This plate joins a servo motor to a cycloidal reducer at a robot's shoulder and closes the reducer's grease room. Heights count from the reducer's seat face toward the motor.

- Reducer: 325 mm case with a 284 mm pilot standing 8 mm proud, which carries its own O-ring to seal in a plain bore, and sixteen M12 bolts on a 304 mm circle. The bolts pass through plate and case into the robot's frame.
- Its input, 58 mm in diameter, stands 18 mm out toward the motor.
- Motor: 38 kg, 174 mm square flange, 114.3 mm pilot, four M12 screws on a 200 mm circle. Its shaft has a shoulder that ends 10 mm beyond the flange face and must not touch the input.
- The bolts hold the case against 7,700 N m at peak.
- Grease goes in and out through this part, and none may leak past the motor.
- Two per robot, 2,000 a year.

Both neighbours need a flat face and a round pilot, so this is a cast-iron disc, sand cast and milled on both faces. Iron is cheap and stiff enough for an overhung 38 kg motor.

Input and shaft shoulder need 18 + 10 = 28 mm between the faces. I make the plate 36 mm thick, which leaves 8 mm. It also takes 20 mm of M12 thread for the motor in blind holes that don't open into the grease.

The 346 mm rim is only 27 mm thick, with counterbores 10 mm deep for the bolt heads. Each bolt holds 7,700 / 0.152 / 16 = 3.2 kN sideways. At a friction of 0.12 that needs 26 kN of clamping, well within an M12.

An O-ring in a groove round the motor's pilot seals that joint, and the motor must be ordered with a shaft seal. Two M10 × 1 ports, opposite each other on a 220 mm circle, serve as grease inlet and outlet.

The part in FreeCAD (millimetres):

```python
"""Motor plate."""

import math

import FreeCAD as App
import Part
from FreeCAD import Vector

UP = Vector(0, 0, 1)
DOWN = Vector(0, 0, -1)
PITCH = {10: 1, 12: 1.75}  # M10 x 1 for a nipple DIN 71412 or a taper plug DIN 906


def polar(radius, angle):
    return radius * math.cos(math.radians(angle)), radius * math.sin(math.radians(angle))


def circle_of(count, pcd, first=0):
    return [polar(pcd / 2, first + k * 360 / count) for k in range(count)]


EDGE, CAST_EDGE = 0.5, 1.5  # chamfer of a cut edge, and what stays of a cast bevel once its face is milled
PLAY = 0.04
LEAD = 1
MOTOR_PILOT, MOTOR_PCD = 114.3, 200
MOTOR_RING = 126
RING_CORD = 2
RING_GROOVE = (3, 1.55)

PLATE_PCD, PLATE_BOLT_COUNT = 304, 16
PLATE_BOLTS = circle_of(PLATE_BOLT_COUNT, PLATE_PCD, 11.25)
PLATE_D, PLATE_RIM, PLATE_THICK, PLATE_PORTS = 346, 27, 36, circle_of(2, 220, 105)
REDUCER_PILOT, REDUCER_DEPTH = 284, 9


def spun(corners):
    """A half section (radius, z) revolved about z."""
    points = [Vector(r, 0, z) for r, z in corners]
    face = Part.Face(Part.makePolygon(points + points[:1]))
    return face.revolve(Vector(0, 0, 0), UP, 360)


def round_edge(shape, edge_r, z, radius):
    """Fillets the circular edge of radius edge_r at height z."""
    edges = [e for e in shape.Edges
             if isinstance(e.Curve, Part.Circle)
             and abs(e.Curve.Radius - edge_r) < 0.001
             and abs(e.CenterOfMass.z - z) < 0.001]
    return shape.makeFillet(radius, edges)


def drill(point, top, d, depth, mouth_d, mouth_depth):
    """A counterbored or tapped hole, ending in the drill's point."""
    x, y = point
    r = d / 2
    bore = Part.makeCylinder(r, depth, Vector(x, y, top), DOWN)
    tip = Part.makeCone(r, 0, 0.36 * r, Vector(x, y, top - depth), DOWN)
    mouth = Part.makeCylinder(mouth_d / 2, mouth_depth, Vector(x, y, top), DOWN)
    return bore.fuse([tip, mouth])


def tap_drill(d):
    return round(d - PITCH[d], 1)


rim = PLATE_D / 2
reducer_r = (REDUCER_PILOT + PLAY) / 2
motor_r = (MOTOR_PILOT + PLAY) / 2
groove_in = (MOTOR_RING + RING_CORD - RING_GROOVE[0]) / 2
groove_out = (MOTOR_RING + RING_CORD + RING_GROOVE[0]) / 2
groove_floor = PLATE_THICK - RING_GROOVE[1]

part = spun([
    # motor pilot
    (motor_r, REDUCER_DEPTH),
    (motor_r, PLATE_THICK - LEAD),
    (motor_r + LEAD, PLATE_THICK),
    # O-ring groove
    (groove_in, PLATE_THICK),
    (groove_in, groove_floor),
    (groove_out, groove_floor),
    (groove_out, PLATE_THICK),
    # motor face and rim
    (127 - CAST_EDGE, PLATE_THICK),
    (127, PLATE_THICK - CAST_EDGE),
    (128, PLATE_RIM),
    (rim - 0.7, PLATE_RIM),
    (rim, 9),
    (rim - 0.5, CAST_EDGE),
    # reducer face
    (rim - 0.5 - CAST_EDGE, 0),
    # reducer pilot
    (reducer_r + LEAD, 0),
    (reducer_r, LEAD),
    (reducer_r, REDUCER_DEPTH),
])
part = round_edge(part, rim - 0.7, PLATE_RIM, 4)
part = round_edge(part, 128, PLATE_RIM, 3)

tools = []

# reducer bolts
for x, y in PLATE_BOLTS:
    tool = drill((x, y), PLATE_RIM, 13.5, PLATE_RIM + 1, 21, 10)
    edge = Part.makeCone(21 / 2 + EDGE, 21 / 2, EDGE, Vector(x, y, PLATE_RIM), DOWN)
    tools.append(tool.fuse(edge))

# motor screws
for point in circle_of(4, MOTOR_PCD, 45):
    tools.append(drill(point, PLATE_THICK, tap_drill(12), 23, 12, 20))

# lubricant ports
for point in PLATE_PORTS:
    tools.append(drill(point, PLATE_THICK, tap_drill(10), PLATE_THICK - REDUCER_DEPTH + 1, 10, 11))

result = part.cut(tools).removeSplitter()
Part.show(result)
```
